The rotor of a fan motor needs a carrier that joins magnet, shaft bush and impeller, and closes the magnetic circuit behind the magnet. The magnet is a four-pole ring, 64 mm outside and 18 mm high, lying 7.5 to 25.5 mm below the inside of the carrier's closed end. The bush passes through that end with an 11 mm neck, is fixed there for good and has a 15 mm flange inside. A plastic impeller with five blades and a 75 mm hub surrounds the carrier and must never slip or come off. The fixed motor base begins 29.5 mm below the same face. The rotor turns at 4,100 rpm with up to 0.06 N·m, in damp air. Yearly need: 50,000.

Low-carbon steel DC01 carries magnetic flux and draws well, so the bell is deep-drawn from 1.5 mm sheet, then pierced and zinc-plated against the damp.

Inside it measures 64 mm, to hold the magnet; outside it is 67 mm, which leaves 4 mm for the plastic hub. The skirt ends 28 mm below the crown's inner face, covers the whole magnet and stays 1.5 mm clear of the base. The wall saturates between the poles and loses some flux, so the motor's torque has to be measured.

The outer corner has a radius of 5 mm and the inner one 3.5 mm, more than two sheet thicknesses, so that the sheet draws without tearing. The crown has an 11 mm hole for the bush's neck and five 4 mm holes at a radius of 26 mm. The impeller is moulded through these as keys. Each sees only 60 / (26 × 5) = 0.5 N from the torque.

CAD program (FreeCAD, mm):

```python
"""Rotor bell."""

import math

import FreeCAD as App
import Part
from FreeCAD import Vector

SKIRT = -28
BELL_R = 33.5
BELL_T = 1.5
BELL_CORNER = 5
BUSH_NECK_D = 11
BLADES = 5
KEY_R = 26
KEY_D = 4


def bell_form(inset=0.0, foot=SKIRT):
    """The solid within the bell's outer face, or within its inner one."""
    form = Part.makeCylinder(BELL_R - inset, BELL_T - inset - foot, Vector(0, 0, foot))
    top_edge = max(form.Edges, key=lambda e: e.CenterOfMass.z)
    return form.makeFillet(BELL_CORNER - inset, [top_edge])


holes = [Part.makeCylinder(BUSH_NECK_D / 2, BELL_T)]
for i in range(BLADES):
    angle = 2 * math.pi * i / BLADES
    pos = Vector(KEY_R * math.cos(angle), KEY_R * math.sin(angle), 0)
    holes.append(Part.makeCylinder(KEY_D / 2, BELL_T, pos))

bell = bell_form().cut(bell_form(BELL_T)).cut(holes)

result = bell
Part.show(result)
```
